The open hull of a tracked mower needs a crosspiece over its rear end, which ties the two sides together and carries the rear foot of a tubular engine guard. The side plates' outer faces lie 320 mm to each side of the middle. They and the upright 6.35 mm rear plate between them can be cut down to pass under the piece, and the folded rims ahead of it can be cut back by up to 50 mm from the rear face; its top must lie flush with these rims. The guard's foot is 4.76 mm thick and is held from above by two M10 x 20 bolts, 240 mm to each side of the middle and 18 mm ahead of the rear face, either of which may be pulled up with 1 kN. On the right a fuel tank leaves only 30 mm in front of the rear plate, too little for a spanner. Hands touch the edges. 200 a year, outdoors.

The bolts need a thread that nobody has to hold from below, so I put it in the bar itself. Plate of 12.7 mm gives an M10 thread 1.27 diameters of grip, and the 20 mm bolt still reaches right through it after the guard's foot.

The bar is 640 mm long, flush with the hull's sides, and 36 mm wide, which leaves 13 mm of steel on each side of a thread. If the rear plate gave no support at all, 1 kN at 80 mm from one end would bend the bar with 70 N m. At the threaded hole that is 100 MPa, well within S235.

It is a plain rectangle, laser-cut, with the two holes then drilled and tapped in a jig. All twelve outer edges are broken by 0.3 mm for the hands. Breaking only those round the top and the underside would leave the four upright edges at the corners sharp over their 12.7 mm.

The part in CadQuery (millimetres):

```python
"""Top bar. The origin is in the hull's middle, 18 ahead of its rear face, on the bar's underside; y points forward, z up."""

import cadquery as cq

T13 = 12.7
EDGE_BREAK = 0.3  # on the large plates that a hand meets; too large to tumble, they are brushed at the bench after the laser
SIDES = (-1, 1)  # left, right
HULL_X = 320
BAR_W = 36
REAR_BAR_BOLT_X = 240

result = (
    cq.Workplane("XY")
    .box(2 * HULL_X, BAR_W, T13, centered=(True, True, False))
    .edges()
    .chamfer(EDGE_BREAK)  # all twelve, with the upright ones at the corners
    .pushPoints([(s * REAR_BAR_BOLT_X, 0) for s in SIDES])
    .circle(10 / 2)  # M10
    .cutThruAll()
)
```
